The frame is the backbone inside a foam-bodied polar rover. Ten are needed a year.

Datum: centre of its underside, z up, x along the rover.

- Two leg gearboxes stand at z = 14, with M3 threads above (±15.5, ±57) and (±15.5, ±85). In a fall each twists the frame with up to 10.4 N m about y.
- The foam shell supports it at (±90, ±85) only, in a seat 198.4 × 188.4 and 3 deep. It is held there from below.
- Battery box, 80 × 68, rests centrally at z = 14.
- Radio deck: underside at z = 47.2, fixed at (±30, ±38).
- Main board: underside at z = 18, fixed at x = −94 and −52, y = −52, 18 and 88.
- Power board: same height, fixed at x = 52 and 94, y = ±50.
- Works at −40 °C; light weight matters.

The gearbox torque decides the frame. Over supports 180 mm apart, 10.4 N m becomes 58 N at each foot. A plate would be heavy for that, so I use ribs, printed in ABS and lying flat so that bending runs along the layers.

Two beams at y = ±85, 3.6 thick and 14 high, run from foot to foot under the gearboxes. At the edge of the screw bosses they see 58 N × 70 mm / 135 mm³ = 30 MPa. That is near the limit for printed ABS, so a drop test must confirm it.

Four rails, 2.4 thick, tie the two gearboxes together and carry the battery box. Ribs under the boards bear little and are only 1.8 × 9. Every rib has a foot 7 wide and 2 thick.

Posts of 6.4 mm rise to the boards and deck, with 2.3 mm pilots for tapping screws. The gearbox screws come from below, countersunk.

The model, in FreeCAD:

```python
"""Inner frame."""

import math
import FreeCAD as App
import Part
from FreeCAD import Vector

SEAT_DEEP = 3
SLEEVE = (9, 6.2, 20)  # holds the lower shell up to the frame: stem, bore and flange
M3_CLEAR = 3.4
M3_SINK = 6.8
LARGE_PILOT = 2.3  # for 2.9 tapping screws
CASE_FOOT = 38
FOOT_SCREWS = ((-15.5, 57), (15.5, 57), (-15.5, 85), (15.5, 85))
FRAME = (198, 188, 2)
FRAME_R = 9
FRAME_FEET = [(sx * (FRAME[0] / 2 - FRAME_R), sy * (FRAME[1] / 2 - FRAME_R)) for sx in (-1, 1) for sy in (-1, 1)]
SPINE_H = 14
FRAME_Z = -CASE_FOOT - SPINE_H
RIB = 2.4
RIB_FOOT = 7
BEAM = 3.6  # from a gearbox to the feet ahead of it and behind it
LOW_RIB = (1.8, 9)  # under the boards
RAILS_X = (-30, -15.5, 15.5, 30)
PACK = (68, 56, 19)
HEATER = (60, 34, 0.2)
JACKET_WALL = 6
JACKET_H = JACKET_WALL + (PACK[2] + HEATER[2]) / 2  # of a half
DECK_POSTS = [(x, y) for x in (RAILS_X[0], RAILS_X[-1]) for y in (-38, 38)]
POST_D = 6.4
PAD_SQUEEZED = 2
DECK_Z = -CASE_FOOT + 2 * JACKET_H + PAD_SQUEEZED
STANDOFF_H = 16
MAIN_AT = (-73, 18)
POWER_AT = (73, 0)
MAIN_HOLES = [(x, y) for x in (-21, 21) for y in (-70, 0, 70)]
POWER_HOLES = [(x, y) for x in (-21, 21) for y in (-50, 50)]
BOARD_Z = FRAME_Z + FRAME[2] + STANDOFF_H
BOARD_POSTS = [(MAIN_AT[0] + x, MAIN_AT[1] + y) for x, y in MAIN_HOLES] + [(POWER_AT[0] + x, POWER_AT[1] + y) for x, y in POWER_HOLES]
FRAME_SCREWS = [(s * x, s * z) for s in (-1, 1) for x, z in FOOT_SCREWS]


def frame_ribs():
    """Each rib's ends, thickness and height."""
    (x_end, y_end), spine = FRAME_FEET[-1], RAILS_X[-1]
    edge = max(x for x, _ in BOARD_POSTS)
    return [*(((x, -y_end), (x, y_end), RIB, SPINE_H) for x in RAILS_X),
            *(((-x_end, y), (x_end, y), BEAM, SPINE_H) for y in (-y_end, y_end)),
            *(((-spine, y), (spine, y), RIB, SPINE_H) for y in (-FOOT_SCREWS[0][1], FOOT_SCREWS[0][1])),
            *(((x, -y_end), (x, y_end), *LOW_RIB) for x in (-edge, edge)),
            *(((math.copysign(spine, x), y), (x, y), *LOW_RIB) for x, y in BOARD_POSTS if abs(x) < edge and abs(y) < y_end)]


def rib_end(start, tip, end):
    """Round outside the rails, square where the end is buried in a rail or a beam."""
    if abs((start.x + end.x) / 2) > RAILS_X[-1] + 0.01:
        return Part.Arc(start, tip, end).toShape()
    return Part.LineSegment(start, end).toShape()


def rib(a, b, width, height):
    """A bar on z = 0 between two points."""
    a, b = Vector(a[0], a[1], 0), Vector(b[0], b[1], 0)
    along = (b - a) * (width / 2 / (b - a).Length)
    across = Vector(-along.y, along.x, 0)
    outline = Part.Wire([
        Part.LineSegment(a - across, b - across).toShape(),
        rib_end(b - across, b + along, b + across),
        Part.LineSegment(b + across, a + across).toShape(),
        rib_end(a + across, a - along, a - across),
    ])
    return Part.Face(outline).extrude(Vector(0, 0, height))


def cylinders(points, radius, height, z=0):
    """Upright cylinders from z up."""
    return [Part.makeCylinder(radius, height, Vector(x, y, z)) for x, y in points]


solids = []
for a, b, thick, high in frame_ribs():
    for width, height in ((RIB_FOOT, FRAME[2]), (thick, high)):
        solids.append(rib(a, b, width, height))
solids += cylinders(FRAME_FEET, FRAME_R, SEAT_DEEP)
solids += cylinders(FRAME_FEET + FRAME_SCREWS, SLEEVE[0] / 2, SPINE_H)
solids += cylinders(DECK_POSTS, POST_D / 2, DECK_Z - FRAME_Z)
solids += cylinders(BOARD_POSTS, POST_D / 2, BOARD_Z - FRAME_Z)
frame = solids[0].multiFuse(solids[1:]).removeSplitter()

pilot_deep = 11.5
holes = cylinders(DECK_POSTS, LARGE_PILOT / 2, pilot_deep, DECK_Z - FRAME_Z - pilot_deep)
holes += cylinders(BOARD_POSTS, LARGE_PILOT / 2, pilot_deep, BOARD_Z - FRAME_Z - pilot_deep)
holes += cylinders(FRAME_FEET, LARGE_PILOT / 2, pilot_deep)
holes += cylinders(FRAME_SCREWS, M3_CLEAR / 2, SPINE_H)
frame = frame.cut(holes)

# 90 degree countersinks from below
sinks = [Part.makeCone(M3_SINK / 2, M3_CLEAR / 2, (M3_SINK - M3_CLEAR) / 2, Vector(x, y, 0)) for x, y in FRAME_SCREWS]
frame = frame.cut(sinks)

result = frame.removeSplitter()
Part.show(result)
```
